- Reinforces one side of a telescopic boom's mouth, where the sliding stage bears hardest.
- Boom: steel tube 120 wide, 160 high, 6 mm wall, 12 mm corner radius.
- Datum: mid-height of the tube's side face, 100 mm behind the mouth.
- Inside the wall is a 180 × 100 mm wear pad, held from outside by eleven M6 screws: at ±22 and ±66 mm along, 38 mm above and below; and at 0 and ±44 mm on the centre line.
- A 12 mm foot plate lies under the tube, from the mouth to 120 mm behind it.
- Room: moving plate 103 mm ahead, cable tray 145 mm behind.
- Load: about 15 kN down at the mouth, and a share of 2.3 kN m twist.
- Weather, knocks. 400 a year.

A 6 mm tube wall with eleven holes in it is weak just where the stage pries on the mouth. This plate trebles the thickness there: 12 mm S355, laser cut and welded to the tube's side.

It is 230 mm long, so it begins flush with the mouth and covers the whole wear pad. The top edge is 66 mm above the centre line. The tube's flat ends at 68 mm, so the upper edge lies on flat metal. The bottom edge is level with the tube's underside.

A rounded lobe drops below that edge beside the foot plate and can be welded to it, which carries the downward load from the foot into the side. The lobe also has a 10 mm hole.

The eleven 6.6 mm holes match the pad's screws, which clamp through plate and wall together.

The part in build123d (millimetres):

```python
"""Collar side. The origin is at mid-thickness, 6 mm outward from the datum on the tube's face; x runs back from the mouth, z up."""

from math import asin, atan2, cos, degrees, dist, radians, sin
from build123d import *

CLEAR = {3: 3.4, 4: 4.5, 5: 5.5, 6: 6.6, 8: 9, 10: 11, 12: 13.5, 16: 17.5}
BOOM_MOUTH = -1435
BOOM_TUBE = (120, 160, 6, 12)
PLATE_T = 12
COLLAR_L = 230
COLLAR_PAD = (180, 100)
COLLAR_LOBE = (72, -98, 17)
COLLAR_SCREWS = [(x, z) for z in (-38, 38) for x in (-66, -22, 22, 66)] + [(x, 0) for x in (-44, 0, 44)]
COLLAR_X = BOOM_MOUTH + COLLAR_PAD[0] / 2 + 10
AFT = (1, 0, 0)
LEFT = (0, -1, 0)


def polar(r, angle, centre=(0, 0)):
    return centre[0] + r * cos(radians(angle)), centre[1] + r * sin(radians(angle))


def bearing(a, b):
    return degrees(atan2(b[1] - a[1], b[0] - a[0]))


def outline(*posts):
    """A face drawn tight, anticlockwise, round corners (x, y) and circles (x, y, r); a negative r is a hollow."""
    posts = [(*p, 0)[:3] for p in posts]
    runs = []
    for a, b in zip(posts, posts[1:] + posts[:1]):
        heading = bearing(a, b) + degrees(asin(max(-1, min(1, round((a[2] - b[2]) / dist(a[:2], b[:2]), 12)))))
        runs.append((polar(a[2], heading - 90, a), polar(b[2], heading - 90, b), heading))
    edges = []
    for post, before, (start, end, heading) in zip(posts, runs[-1:] + runs, runs):
        if post[2]:
            sweep = (heading - before[2]) % 360 if post[2] > 0 else -((before[2] - heading) % 360)
            edges.append(Edge.make_three_point_arc(before[1], polar(post[2], before[2] + sweep / 2 - 90, post), start))
        if dist(start, end) > 1e-4:
            edges.append(Edge.make_line(start, end))
    return Face(Wire(edges))


def upright(x=0, z=0, y=0):
    """The side elevation as sketch plane, with the piece's origin at (x, z); it extrudes toward -y."""
    return Plane(origin=(-x, y, -z), x_dir=AFT, z_dir=LEFT)


def circles(d, *spots):
    """Round holes in the sketch at hand."""
    with Locations(*spots):
        Circle(d / 2, mode=Mode.SUBTRACT)


mouth, low, (x, z, r) = BOOM_MOUTH - COLLAR_X, -BOOM_TUBE[1] / 2, COLLAR_LOBE
with BuildPart() as p:
    with BuildSketch(upright()):
        add(outline((mouth, low), (mouth + x - 2 * r, low), (mouth + x, z, r), (mouth + x + 2 * r, low), (mouth + COLLAR_L, low), (mouth + COLLAR_L - 12, 54, 12), (mouth, 66)))
        circles(CLEAR[6], *COLLAR_SCREWS)
        circles(10, (mouth + x, z))
    extrude(amount=PLATE_T / 2, both=True)

result = p.part
```
